Each front swivel castor of an indoor delivery robot is 100 mm high, but the chassis above it has its underside 120 mm from the floor. Design the piece that fills this gap. The castor's top plate is 67 by 77 mm with M8 holes at 51.5 by 61.5 mm, and the steel chassis has M8 threads on the same pattern. The castor brings up to 500 N straight up, and 150 N backward at floor level when its wheel meets a sill. We need 300 a year.

The gap sets the height at 20 mm. Pressure is no concern: 500 N over the castor's plate is 0.1 MPa. So weight picks the material, and a solid aluminium block weighs 0.3 kg where steel would weigh 0.9 kg.

The sill matters more. 150 N acting 120 mm below the chassis is 18 N m, which two rows of screws 51.5 mm apart take as 350 N a row. I want the castor's plate supported all over while that happens, so I use one block and not four loose sleeves, which would also be fiddly to hold during assembly.

The outline is 71 by 81 mm, 2 mm beyond the castor's plate all round, with 10 mm corners. It is cut by laser from 20 mm plate, which needs no tool. The four 9 mm holes are drilled, so that they run straight through the full thickness for the long M8 screws.

The part in FreeCAD (millimetres):

```python
"""Castor pad."""

import FreeCAD as App
import Part
from FreeCAD import Vector

CHASSIS_Z = 120
CASTOR_H = 100
CASTOR_PLATE = (67, 77, 2.5)
CASTOR_PITCH = (51.5, 61.5)
CLEAR = {3: 3.4, 4: 4.5, 5: 5.5, 6: 6.6, 8: 9}  # clearance holes
SIDES = (-1, 1)


def grid(length, width, x=0.0, y=0.0):
    return [(x + a * length / 2, y + b * width / 2) for a in SIDES for b in SIDES]


length = CASTOR_PLATE[0] + 4
width = CASTOR_PLATE[1] + 4
height = CHASSIS_Z - CASTOR_H

pad = Part.makeBox(length, width, height, Vector(-length / 2, -width / 2, 0))
corners = [
    e
    for e in pad.Edges
    if abs(e.Vertexes[0].Z - e.Vertexes[1].Z) > height / 2
]
pad = pad.makeFillet(10, corners)

holes = [
    Part.makeCylinder(CLEAR[8] / 2, height + 2, Vector(x, y, -1))
    for x, y in grid(*CASTOR_PITCH)
]
pad = pad.cut(holes)

result = pad
Part.show(result)
```
